Design the case of a three-dial code lock for a key cabinet's door. Datum: knob axis x = 0, door's outer face z = 0, z inward, x toward the dials.

- Door: opening x = -9.15 to 47, 23.6 mm wide, sheet 0.88 mm coated. The lock enters from outside, hooking in at the knob end; a 0.38 mm fork, prongs 20.65 mm apart, holds the other.
- Knob: 20 mm disc, 12.3 mm spindle, with a 30 degree stop sector of 8 mm radius. It turns 90 degrees.
- Rod on z = -1, head 9.8 mm wide, tail reaching x = 44.5.
- Dials: 16.6 x 4 mm at x = 19.4, 26.7 and 34, thumbed from outside. Beside them, sleeve teeth sweep a 5.5 mm radius.
- A slider ends at x = 43.25 and pushes there with 420 N.
- Cover: 33.1 x 19 x 0.76 mm, its long edges turned down as flanges 2.5 mm deep, over a 0.18 mm spring plate.

Indoors; 100,000 yearly.

So many pockets and bearings in one small case call for a casting: zinc, die cast with three slides, painted black.

The case is 55.4 x 23 mm. A flange, 3 mm wider all round, covers the opening. At the knob end a lug hooks behind the sheet, and the flange is relieved by 15 degrees there so that the lock can swing in. At the other end the fork's prongs pinch groove floors 20.8 mm apart.

The front stands 7.8 mm proud, so the dials show by 1.5 mm through windows of 4.3 x 14.8 mm. Walls 2.9 mm thick at the floor, which the draft thins to 2.1 mm under the cover, part the dials' rooms. The sleeve teeth sweep 0.3 mm below the floor, which therefore dips by 0.8 mm beside each window.

A 120 degree recess round the 30 degree stop gives the quarter turn. Behind the slider the end wall is about 3 mm thick, and the flange backs it at the rod's level, for the 420 N. In the wall's middle the slot for the rod's tail, 5.1 mm wide, leaves 1.8 mm before the flange, so the slider bears on either side of the slot.

Four 1.7 mm studs pass through the cover and are spread over it, which saves screws.

The part in CadQuery (millimetres):

```python
"""Lock housing."""

from math import cos, radians, sin, sqrt, tan

import cadquery as cq

T = 0.76
CASE_X = (-9, 46.4)
CASE_W = 23
CASE_R = 2.5
CASE_DRAFT = 3
CASE_BACK, CASE_FRONT, OPENING_PLAY = 10.5, -7.8, 0.3
FLANGE_T, FLANGE_OVER, FLOOR = 2, 3, -6.2
LUG_W, LUG_T, SWING_IN = 19, 2.2, 15
GROOVE_L, GROOVE_DEPTH, GROOVE_Z = 11.5, 1.1, (0.5, 2.1)
CORE_DRAFT, SMALL_DRAFT, POCKET_W, TROUGH_W, WINDOW_W = 1.5, 1.3, 17.8, 10.1, 14.8
ROD_Z, RUN, DIAL_PLAY = -1, 0.15, 0.2
DIALS = 3
DIAL_PITCH = 7.3
FIRST_DIAL = 19.4
DIAL_W = 4
DIAL_X = [FIRST_DIAL + i * DIAL_PITCH for i in range(DIALS)]
DIP_L, DIP_W, DIP_DEPTH = 0.4, 6, 0.8  # the floor dips beside each window, where the teeth sweep below it
SLEEVE_X = [x - DIAL_W / 2 for x in DIAL_X]
ROD_D, ROD_END, ROD_TRAVEL = 4.8, 42.6, 1.9
HEAD_X = 6.5
HEAD_T = 2.2
VEE_APEX = 4.1
RESET = 2.3
SLIDER_NOSE = 1.7
SLIDER_T = 2
SLIDER_X = SLEEVE_X[-1] + DIAL_PITCH
SLIDER_END = SLIDER_X + SLIDER_NOSE + SLIDER_T
SPINDLE_D = 12.3
STOP_R, STOP_H, STOP_AT, STOP_ARC, KNOB_TURN = 8, 2, 62, 30, 90
COVER_T = 0.76
COVER_X = (10.5, 43.6)
COVER_W = 19
COVER_H = 2.5
CHANNEL_W = 1.5
STUD_D = 1.7
STUD_HEAD_D = 2.4
STUD_HEAD_H = 0.4
STUD_Y = 6.35
STUD_PIT = 0.7
STUDS = [*[(x + DIAL_PITCH / 2, STUD_Y) for x in DIAL_X[:2]], (38.2, -STUD_Y), (41, STUD_Y)]
SEAT = CASE_BACK - COVER_T
COMB_T = 0.18
FINGER_ROOT = 6.2
COMB_X = (11.9, DIAL_X[-1] + FINGER_ROOT / 2)


def level(z):
    return cq.Workplane("XY", origin=(0, 0, z))


def slab(x0, x1, width, radius=0):
    """A sketch of an oblong from x0 to x1."""
    sketch = cq.Sketch().rect(x1 - x0, width)
    if radius:
        sketch = sketch.vertices().fillet(radius).reset()
    return sketch.moved(cq.Location(((x0 + x1) / 2, 0, 0)))


def drafted_slab(x0, x1, width, height, taper, radius=0):
    """An oblong block that starts at z = 0 and narrows by the taper on every side."""
    lean = abs(height) * tan(radians(taper))
    end = slab(x0 + lean, x1 - lean, width - 2 * lean, radius - lean if radius else 0)
    return (
        cq.Workplane("XY")
        .placeSketch(slab(x0, x1, width, radius), end.moved(cq.Location((0, 0, height))))
        .loft()
    )


def spindle_bore():
    return level(CASE_FRONT).circle(SPINDLE_D / 2 + RUN).extrude(CASE_BACK - CASE_FRONT, taper=SMALL_DRAFT)


def sector(radius, start, arc):
    """The points of a sector: start, middle and end of its rim."""
    angles = [radians(start + part * arc) for part in (0, 0.5, 1)]
    return [(radius * cos(a), radius * sin(a)) for a in angles]


def pocket_outline(z, grow):
    """Outline of the trough and the rooms at height z, with every side moved out by grow."""
    half = DIAL_W / 2 + DIAL_PLAY
    rooms = [(HEAD_X + HEAD_T + RESET, DIAL_X[0] - DIAL_PITCH + half), *[(x - half, x + half) for x in DIAL_X]]
    # Corner chamfers keep their direction, so they lengthen outside and shorten inside
    outer = 0.4 + grow * (2 - sqrt(2))
    inner = 0.4 - grow * (2 - sqrt(2))
    trough, room = TROUGH_W / 2 + grow, POCKET_W / 2 + grow
    start, end = VEE_APEX - grow, SLIDER_END + RUN + grow
    points = [(start, trough - outer), (start + outer, trough)]
    for x0, x1 in rooms:
        a, b = x0 - grow, x1 + grow
        points += [
            (a - inner, trough),
            (a, trough + inner),
            (a, room - outer),
            (a + outer, room),
            (b - outer, room),
            (b, room - outer),
            (b, trough + inner),
            (b + inner, trough),
        ]
    points += [(end - outer, trough), (end, trough - outer)]
    points += [(x, -y) for x, y in reversed(points)]
    return [cq.Vector(x, y, z) for x, y in points]


def lock_pockets():
    """The trough for the rod, the rooms beside it for the dials, their windows, and a slot for the rod's tail."""
    height = CASE_BACK - FLOOR
    bottom = pocket_outline(FLOOR, 0)
    top = pocket_outline(CASE_BACK, height * tan(radians(CORE_DRAFT)))
    outlines = [bottom, top]
    for i in range(len(bottom)):
        outlines.append([bottom[i - 1], bottom[i], top[i], top[i - 1]])
    faces = [cq.Face.makeFromWires(cq.Wire.makePolygon(points, close=True)) for points in outlines]
    core = cq.Solid.makeSolid(cq.Shell.makeShell(faces))
    pockets = cq.Workplane(obj=core).faces("<Z").edges().chamfer(0.25)

    windows = (
        level(CASE_FRONT)
        .pushPoints([(x, 0) for x in DIAL_X])
        .rect(DIAL_W + 2 * RUN, WINDOW_W)
        .extrude(FLOOR - CASE_FRONT + 1)
    )
    pockets = pockets.union(windows)
    for x in SLEEVE_X:
        dip = drafted_slab(x - DIP_L, x, DIP_W, DIP_DEPTH, -45)
        pockets = pockets.union(dip.translate((0, 0, FLOOR - DIP_DEPTH)))
    tail = drafted_slab(SLIDER_X, ROD_END + ROD_TRAVEL, ROD_D + 2 * RUN, height, -CORE_DRAFT)
    return pockets.union(tail.translate((0, 0, ROD_Z - ROD_D / 2 - 2 * RUN)))


x0, x1 = CASE_X

housing = cq.Workplane("XY").placeSketch(slab(x0, x1, CASE_W, CASE_R)).extrude(CASE_BACK, taper=CASE_DRAFT)
flange = (
    cq.Workplane("XY")
    .placeSketch(slab(x0 - FLANGE_OVER, x1 + FLANGE_OVER, CASE_W + 2 * FLANGE_OVER, CASE_R + 1))
    .extrude(-FLANGE_T)
)
front = drafted_slab(x0 - 1.5, x1, CASE_W - 1, CASE_FRONT + FLANGE_T, CASE_DRAFT, CASE_R + 1)
housing = housing.union(flange).union(front.translate((0, 0, -FLANGE_T)))
housing = housing.faces("<Z").edges().chamfer(0.8)
front_root = cq.selectors.BoxSelector(
    (x0 - 2, -CASE_W / 2, -FLANGE_T - 0.1), (x1 + 1, CASE_W / 2, -FLANGE_T + 0.1), boundingbox=True
)
housing = housing.edges(front_root).chamfer(0.6)
housing = housing.faces(">Z").edges().chamfer(0.4)

# The lug hooks behind the door; the flange is relieved under it so that the lock can swing in.
lug = cq.Workplane("XY", origin=(x0 - FLANGE_OVER, 0, T + OPENING_PLAY)).box(
    FLANGE_OVER + 1, LUG_W, LUG_T, centered=(False, True, False)
)
relief = (
    cq.Workplane("XZ")
    .polyline([(x0, 0), (x0 - FLANGE_OVER, 0), (x0 - FLANGE_OVER, -FLANGE_OVER * tan(radians(SWING_IN)))])
    .close()
    .extrude(CASE_W, both=True)
)
grooves = (
    level(sum(GROOVE_Z) / 2)
    .pushPoints([(x1, side * CASE_W / 2) for side in (-1, 1)])
    .box(2 * GROOVE_L, 2 * GROOVE_DEPTH, GROOVE_Z[1] - GROOVE_Z[0])
)
housing = housing.union(lug).cut(relief).cut(grooves)
housing = housing.cut(spindle_bore()).cut(lock_pockets())

rim_start, rim_middle, rim_end = sector(STOP_R + RUN, STOP_AT, KNOB_TURN + STOP_ARC)
stop_room = (
    level(CASE_FRONT)
    .moveTo(0, 0)
    .lineTo(*rim_start)
    .threePointArc(rim_middle, rim_end)
    .close()
    .extrude(STOP_H + RUN)
)
housing = housing.cut(stop_room)

# ticks that the code is read at
ticks = (
    cq.Workplane("XY", origin=(DIAL_X[1], 0, CASE_FRONT))
    .rarray(DIALS * DIAL_PITCH + 3, 1, 2, 1)
    .rect(2.4, 0.8)
    .extrude(0.3)
)
housing = housing.cut(ticks)

# Seat for the cover, with a recess for the comb and shallow channels for the flanges
seat = level(SEAT).placeSketch(slab(COVER_X[0] - RUN, COVER_X[1] + RUN, COVER_W + 2 * RUN)).extrude(COVER_H)
comb = (
    cq.Workplane("XY", origin=(COMB_X[0] - 2 * RUN, 0, SEAT))
    .rect(COMB_X[1] - COMB_X[0] + 4 * RUN, COVER_W / 2, centered=False)
    .extrude(-COMB_T)
)
housing = housing.cut(seat).cut(comb)
channel = drafted_slab(COVER_X[0] - RUN, COVER_X[1] + RUN, CHANNEL_W, COVER_T - COVER_H - RUN, CORE_DRAFT)
for side in (-1, 1):
    housing = housing.cut(channel.translate((0, side * (COVER_W / 2 + RUN - CHANNEL_W / 2), SEAT)))

# Short studs, spread over the cover with a centre punch
studs = level(SEAT - COMB_T).pushPoints(STUDS).circle(STUD_D / 2).extrude(COMB_T + COVER_T, taper=SMALL_DRAFT)
heads = level(CASE_BACK).pushPoints(STUDS).circle(STUD_HEAD_D / 2).extrude(STUD_HEAD_H)
housing = housing.union(studs).union(heads)
housing = housing.faces(">Z").edges().chamfer(0.2)
pit = cq.Solid.makeCone(0.1, STUD_PIT, STUD_PIT)
for x, y in STUDS:
    housing = housing.cut(cq.Workplane(obj=pit).translate((x, y, CASE_BACK + STUD_HEAD_H - STUD_PIT)))

result = housing
```
